Design the seal between a plastic oil tank and its flat steel lid. It keeps splashed mineral oil in and coolant out. There is no pressure, and the oil stands 17 mm lower. The tank comes off once a year and the seal goes back on.

From the tank's centre, the rim is 129 x 232 mm outside with 6.5 mm corners. The tank's opening reaches x ±60 and y ±111.5, except at the screws, where round bosses 11 mm across, centred on them and level with the rim, stand into it. Six M4 screws pass at x ±58, y 0 and ±109.5. Round each, a brass flange 7.5 mm across stands 1.6 mm above the rim and stops the lid. Quantity: 1,500 a year.

With no pressure to hold, a flat gasket is enough, and NBR suits mineral oil and can be used again. I cut it from 2 mm sheet with a steel-rule die.

The brass flanges stop the lid at 1.6 mm, so the rubber is squeezed by 0.4 mm, or 20%, however hard the screws are turned.

The outline follows the rim. The window leaves a band 4.5 mm wide along the walls. At each screw the window steps back to leave a pad. The 8.5 mm hole clears the flange by 0.5 mm all round, and at least 2.25 mm of rubber stays on either side of it, so the thin spots survive cutting and handling. Toward the oil the pad overhangs the 11 mm boss by 1 mm, so only 1.25 mm of it seals there, or 0.75 mm if the gasket lies 0.5 mm off. That is narrow, but enough against splashes without pressure. The window's corners have 2 mm radii.

CAD program (OpenSCAD, mm):

```openscad
// Gasket.

$fn = 96;

TANK_W = 120;
TANK_L = 223;
RIM_W = 129;
RIM_L = 232;
RIM_R = 6.5;
RIM_SCREW_X = RIM_W / 2 - RIM_R;
RIM_SCREW_Y = RIM_L / 2 - RIM_R;
RIM_SCREWS = [for (i = [-1, 1], j = [-1, 0, 1]) [i * RIM_SCREW_X, j * RIM_SCREW_Y]];
GASKET_T = 2;
GASKET_HOLE = 8.5;
GASKET_PAD = 6.5;
GASKET_R = 2;

// Corners of the opening, which leaves a pad round each screw.
function gasket_window() =
    let (
        x = RIM_SCREW_X - GASKET_PAD,
        y = RIM_SCREW_Y - GASKET_PAD,
        quarter = [
            [x, GASKET_PAD],
            [TANK_W / 2, GASKET_PAD],
            [TANK_W / 2, y],
            [x, y],
            [x, TANK_L / 2]
        ],
        half = concat(quarter, [for (i = [len(quarter) - 1:-1:0]) [-quarter[i][0], quarter[i][1]]])
    )
    concat(half, [for (p = half) -p]);

module window() {
    // Rounds the outer and the inner corners.
    offset(r = -GASKET_R)
        offset(r = 2 * GASKET_R)
            offset(delta = -GASKET_R)
                polygon(gasket_window());
}

module gasket() {
    linear_extrude(GASKET_T)
        difference() {
            offset(r = RIM_R)
                square([RIM_W - 2 * RIM_R, RIM_L - 2 * RIM_R], center = true);
            window();
            for (p = RIM_SCREWS)
                translate(p)
                    circle(d = GASKET_HOLE);
        }
}

gasket();
```
